- 300,000 a year: front half of a contactor's case, holding eight fixed contacts and guiding a moving carrier.
- Datum: middle of the front face; x right, y back, z up, mm.
- Contacts, from the front: x −17.4, −8.7, 0, 8.7. Seat backs y 14, M3 screws z ±16.7. Barbed 4x1 legs: z ±9.2–13.2, 2.4–3.4 left of centre, to y 22.7; z ±21, to y 20.
- Carrier: bar z ±3.7, floor y 26.6–27.85, tab stem x 6.8–9.55; slides 3 left from x 20.6. Return spring Ø3.2, y 25.1, seat x −21.6.
- Coil arms: x 14–20.8, z ±11.4–22.4, to y 14, their lips to y 13; bobbin's shelves from y 28.
- Cover tongues: in side walls, z ±8.3 to y 10.4, ±5 to y 16.5; barbs catch at y 12.4. Cover plate: y 0–1, z ±23.5; marker tag's legs reach y 7.4.
- Base: seam y 31, at top and bottom y 35 over x ±13.7; barbs at x ±8.7 catch at y 27.1.
- Add-on block: hook enters through the cover at x −17.5, z 7.5; catches on both side walls, y 2.1–6.5, z ±9.7–12.5.
- Wires: 4 mm² right of screws, 2.5 mm² left; 60 N pull.
- 690 V, 10 mm creepage, arcs, 55 °C.

Wire room is the tightest demand, at a pitch of 8.7 mm. With 1.2 mm fins, 3.75 − 1.5 = 2.25 mm is left beside an M3 screw: no play for a solid 4 mm² wire of 2.26 mm. I thin the right wall of each bay, which gives about 2.6 mm there. The thinned face starts 4.1 mm right of the bay's middle at the parting, y 15.2, and leans 0.25° into the wall away from it, so that the mould draws freely. A face parallel to the wall's other side would keep the thickness even, but it would lean 0.5° into the bay and undercut the mould by 0.11 mm at the front. The fins are left 0.85 mm thick at the root and 0.66 mm at the front, the case's side wall 1 mm and 0.8 mm.

The part is injection-moulded in PA6-GF30 V0, which grips the barbed legs and carries the wire pull: 60 N / (4 x 5 mm) = 3 MPa at the anchor. The contact legs' sockets are 0.04 mm narrower than the legs, and a rib backs each leg against the contact force.

Behind the 1.2 mm deck, walls between the poles separate the arcs and also form the carrier's track, with about 0.2 mm beside the bar and 0.15 mm in front of its floor.

The cover's tongues reach past the deck, so a liner shuts their recesses off from the arc chambers.

The part in CadQuery (millimetres):

```python
"""Contact housing."""

import math

import cadquery as cq

WIDTH = 45
WALL, DRAFT, PLAY = 1.2, 0.5, 0.2
HALF = WIDTH / 2
INNER, OUT = HALF - WALL, HALF + 1
PITCH = 8.7
POLES = [PITCH * i for i in (-2, -1, 0, 1)]
COIL_BAY = 2 * PITCH
BAYS = POLES + [COIL_BAY]
FINS = [x + PITCH / 2 for x in POLES]
SCREW_Z = 16.7
SEAM = 31
SNAPS, SNAP_W, SNAP_Y = (-PITCH, PITCH), 3.7, (25.1, 27.2)
LAP_X, LAP_END = 13.7, 35  # at top and bottom the seam steps back over the snap tongues
DECK = (14, 15.2)
FIN_T, FIN_Z, FIN_END = 1.2, 26, 23.2
RIM_Z, RIM_END, LIP_Y, LIP_Z = 23.3, 26.9, 13.4, (21.1, 22.1)
ROOF_Z, ROOF_END, ROOF_BEAD = (22.6, 23.8), 20.4, 0.7
LUG_Y, LUG_Z, PAD_Z, PAD_Y = 0.65, 12.7, (9.7, 12.5), (2.1, 6.5)
HOOK_SOCKET = ((-20.9, -13), (5.1, 8.4))
RIB_Y, FENCE_Z = 6, (7.9, 9.1)
CHAMBER_Z, WELL_W, WELL_END, SOCKET_END = 13.45, 4.2, 20.3, 16.9
STOP_X, STOP_W, SPRING_SEAT_X, LINER_X = 20.6, 6.4, -21.6, 20.6
COVER_T, COVER_Z = 1, 23.5
TONGUE = [(16.6, 10.4, 21.1), (10, 16.5, 21.45)]  # height, end and inner face of its two steps
BARB_Y = 12.4
BARB_Z = (3.2, 4.6)
TAG_CREST = 6.3
STROKE = 3
GAP = 2
STRIP, BEND_R = 1, 0.8
SEAT_Y = DECK[0] - STRIP
SEAT_W = 7.2
LEG_W = 4
LEG_END = 22.7
TIP_D = 3
TIP_T = 0.7
TIP_Z = 11.2
LEG_X, LEG_Z = (PLAY - SEAT_W / 2, PLAY - SEAT_W / 2 + STRIP), (TIP_Z - LEG_W / 2, TIP_Z + LEG_W / 2)
ANCHOR_Z = 21
TIGHT = 0.04
BITE = 0.2
BRIDGE_X = LEG_X[1] + 2 * TIP_T + GAP
THREAD = 3
CHANNEL, CHANNEL_Z = 2.6, 12.5
TAB_H = 5.4
BAR_H = 7.4
PLATE_Y = (26.6, 27.85)
TRACK_PLAY = 0.15
POCKET_END = 6.7
RETURN_Y = 25.1
STEM_X = (POCKET_END, PITCH + BRIDGE_X - 0.15)
SHELF_Y = (28, 29.2)
ARM_W = 6.8
ARM_Z = (11.4, 22.4)
RETURN_SPRING = (0.3, 3.2, 10, 17.5, 12)


def about(size, middle=0):
    return middle - size / 2, middle + size / 2


def flip(pair):
    return -pair[1], -pair[0]


def sides(axis, mirror):
    return (1, -1) if axis in mirror else (1,)


def lean(length):
    return length * math.tan(math.radians(DRAFT))


def block(x, z, y, at=(0,), mirror="", draft=DRAFT, radius=0):
    """A drafted block or pocket over x and z, from its root y[0] to its tip y[1]; repeated at each x of `at` and mirrored in x or z."""
    way = 1 if y[1] > y[0] else -1
    centres = [(a + i * sum(x) / 2, -way * k * sum(z) / 2) for a in at for i in sides("x", mirror) for k in sides("z", mirror)]
    root = cq.Sketch().push(centres).rect(x[1] - x[0], z[1] - z[0]).reset()
    if radius:
        root = root.vertices().fillet(radius).reset()
    plane = cq.Plane(origin=(0, y[0], 0), xDir=(1, 0, 0), normal=(0, way, 0))
    return cq.Workplane(plane).placeSketch(root).extrude(abs(y[1] - y[0]), taper=draft)


def side_profile(points, x):
    """An outline of corners (y, z) or (y, z, radius), extruded over x and mirrored in z."""
    body = cq.Workplane("YZ", origin=(x[0], 0, 0)).polyline([p[:2] for p in points]).close().extrude(x[1] - x[0])
    for y, z, radius in (p for p in points if len(p) == 3):
        body = body.edges(cq.selectors.NearestToPointSelector((sum(x) / 2, y, z))).fillet(radius)
    return body.mirror("XY", union=True)


def top_profile(points, z):
    """An outline of (x, y) points, extruded over z."""
    return cq.Workplane("XY", origin=(0, 0, z[0])).polyline(points).close().extrude(z[1] - z[0])


def terminal_pockets(body, at, screw_z, leg_z):
    """Behind the screw seats of both rows: a well for collar and screw, a slot for the barbed anchor, and room for its bend."""
    return (
        body
        .cut(block(about(WELL_W), about(WELL_W, screw_z), (DECK[0], WELL_END), at, "z", radius=WALL))
        .cut(block(about(LEG_W - TIGHT + lean(WELL_END - DECK[0])), about(STRIP + 0.1, leg_z), (DECK[0], WELL_END), at, "z"))
        .cut(block(about(LEG_W + 2 * BITE + 0.1), about(abs(leg_z - screw_z) + STRIP + PLAY, (leg_z + screw_z) / 2),
                   (SEAT_Y, DECK[0] + BEND_R), at, "z"))
    )


parting = DECK[1]

# Fins and side walls
housing = cq.Workplane("XY")
for end in (LUG_Y, FIN_END):
    housing = housing.union(block(about(FIN_T), about(2 * FIN_Z), (parting, end), FINS))
    housing = housing.union(block((INNER - 0.15, HALF), about(2 * FIN_Z), (parting, end), mirror="x"))
housing = housing.edges("|X").edges("<Y").fillet(1)
housing = (
    housing
    .cut(side_profile([(parting, FIN_Z + 1), (parting, FIN_Z + 0.1), (ROOF_END + 0.3, FIN_Z, 2), (FIN_END + 0.1, FIN_Z - 1.7, 1.5),
                       (FIN_END + 0.1, HALF), (SEAM, HALF), (SEAM, FIN_Z + 1)], about(2 * OUT)))
    .cut(block(about(2 * COIL_BAY), about(2 * COVER_Z + PLAY), (0, COVER_T)))
    .cut(block(about(2 * OUT), (LUG_Z, COVER_Z + PLAY / 2), (0, COVER_T), mirror="z"))
    .cut(block(about(2 * COIL_BAY), about(2 * FENCE_Z[0] + 1), (0, TAG_CREST + 1.4)))
    .union(block(about(2 * INNER + 1), FENCE_Z, (DECK[0], RIB_Y), mirror="z"))
)

# Socket for an add-on block's hook, which enters through an opening in the front cover
(left, right), (low, high) = HOOK_SOCKET
housing = (
    housing
    .union(block((left, right), (low, low + 1), (DECK[0], COVER_T + 0.1)))
    .union(block((left, left + WALL), (low, high), (DECK[0], COVER_T + 0.1)))
    .union(block((-INNER, left + 0.5), (low, high), (DECK[0], TONGUE[0][1] + 0.1)))
)

# Shell, and the deck with a lip at each wire entry
housing = (
    housing
    .union(block(about(WIDTH), about(WIDTH), (parting, SEAM)))
    .cut(block(about(2 * INNER), about(2 * INNER), (SEAM, parting)))
    .union(side_profile([(DECK[0], 0), (DECK[0], LIP_Z[0]), (LIP_Y, LIP_Z[0]), (LIP_Y, LIP_Z[1]), (parting - 0.3, HALF),
                         (parting, HALF), (parting, 0)], about(2 * INNER + 1)))
)

# Creepage rims behind the poles, and windows for the base's snaps
housing = (
    housing
    .union(block(about(PITCH - 0.7), (HALF - 0.5, RIM_Z), (parting, parting + 1), POLES, "z"))
    .union(block((2.7, PITCH / 2 - 0.35), (HALF - 0.5, RIM_Z), (parting, RIM_END), POLES, "xz"))
    .cut(block(about(SNAP_W), (INNER - 1, OUT), SNAP_Y, SNAPS, "z", draft=0))
)

# Laps over the base's snap tongues
housing = housing.union(block(about(2 * LAP_X), (INNER, HALF - lean(SEAM - parting)), (SEAM, LAP_END), mirror="z"))

# The right wall of each bay is thinned, so that the thickest wire passes the screw; half the usual draft spares the fins
wall, side = (PITCH - FIN_T) / 2, THREAD / 2 + CHANNEL
for low, depths in ((CHANNEL_Z, (0, SEAT_Y)), (ROOF_Z[1], (0, parting, RIM_END))):
    outline = [(side + lean(abs(y - parting)) / 2, y) for y in depths] + [(0, depths[-1]), (0, 0)]
    channel = top_profile(outline, (low, FIN_Z)).mirror("XY", union=True)
    for x in BAYS:
        housing = housing.cut(channel.translate((x, 0, 0)))

# Arc chambers, with sockets and backing ribs for the fixed contacts
chambers = (-INNER - 0.5, FINS[-1] + FIN_T / 2)
housing = housing.union(block(chambers, (CHAMBER_Z - 0.65, CHAMBER_Z + 0.5), (parting, SOCKET_END), mirror="z"))
for x, at in ((about(WELL_W + 2 * WALL), POLES), ((-PITCH / 2, -WELL_W / 2), POLES[:1])):
    housing = housing.union(block(x, (CHAMBER_Z + 0.5, INNER + 0.5), (parting, WELL_END + 1), at, "z"))
housing = (
    housing
    .union(block(chambers, (CHAMBER_Z, CHAMBER_Z + WALL), (parting, SHELF_Y[0]), mirror="z"))
    .union(block(about(FIN_T), (BAR_H / 2 + 0.1, CHAMBER_Z + 0.5), (parting, PLATE_Y[0] - TRACK_PLAY), FINS, "z"))
    .union(block((-PITCH / 2, -0.8), (LEG_Z[0] - 1.1, CHAMBER_Z + 0.5), (parting, SOCKET_END), POLES, "z"))
    .union(block((-PITCH / 2, LEG_X[0]), (LEG_Z[0], CHAMBER_Z + 0.5), (SOCKET_END, LEG_END), POLES, "z"))
)
housing = terminal_pockets(housing, POLES, SCREW_Z, ANCHOR_Z)
socket = (DECK[0], SOCKET_END)
housing = (
    housing
    .cut(block(LEG_X, about(LEG_W - TIGHT, TIP_Z), socket, POLES, "z", draft=0))
    .cut(block((LEG_X[1] - 0.5, LEG_X[1] + TIP_T + 0.1), about(TIP_D + PLAY, TIP_Z), socket, POLES, "z"))
    .cut(block((LEG_X[1] - 0.5, LEG_X[1] + BEND_R + 0.1), about(LEG_W + PLAY, TIP_Z), (DECK[0], DECK[0] + BEND_R), POLES, "z"))
    .cut(block((STEM_X[0] - STROKE - 0.5, STEM_X[1] + 0.3), about(TAB_H + 0.5), (RIB_Y - 1, parting)))
)

# Stop for the carrier on the right, seat of the return spring on the left
housing = (
    housing
    .union(block((STOP_X - 0.1, INNER + 0.5), about(STOP_W), (parting, PLATE_Y[1])))
    .cut(block((SPRING_SEAT_X - lean(SEAM - RETURN_Y), 1 - INNER), about(RETURN_SPRING[1] + 0.4),
               (SEAM, RETURN_Y - RETURN_SPRING[1] / 2 - 0.1)))
)

# Openings for the bobbin's arms, each under a roof
housing = (
    housing
    .cut(block(about(ARM_W + 0.55, COIL_BAY), (ARM_Z[0] - 0.4, OUT), (SEAM, LIP_Y), mirror="z"))
    .union(block(about(PITCH, COIL_BAY), ROOF_Z, (parting, ROOF_END), mirror="z"))
    .union(block(about(2 * ROOF_BEAD, COIL_BAY - wall), about(2 * ROOF_BEAD, ROOF_Z[1]), (parting, ROOF_END), mirror="z", radius=0.6))
)

# Recesses for the cover's tongues. A liner shuts each off from the arc chambers; the barbs catch in it in front of the deck
for end in (TONGUE[0][1] + 0.1, TONGUE[1][1] + WALL):
    housing = housing.union(block((LINER_X, INNER + 0.5), about(2 * FENCE_Z[0] + 2 * PLAY), (parting, end), mirror="x"))
for height, end, inside in TONGUE:
    housing = housing.cut(block((inside - 0.15, OUT), about(height + 0.3), (0, end + 0.1), mirror="x"))
housing = housing.cut(block((LINER_X - 0.1, HALF), (BARB_Z[0] - PLAY, BARB_Z[1] + PLAY), (BARB_Y - 0.1, DECK[0]), mirror="xz", draft=0))

# Catches for an add-on block
for s in (1, -1):
    for z in (PAD_Z, flip(PAD_Z)):
        housing = housing.union(top_profile([(s * (HALF - 0.5), PAD_Y[0]), (s * (HALF + 0.1), PAD_Y[0]),
                                             (s * HALF, PAD_Y[1]), (s * (HALF - 0.5), PAD_Y[1])], z))

result = housing
```
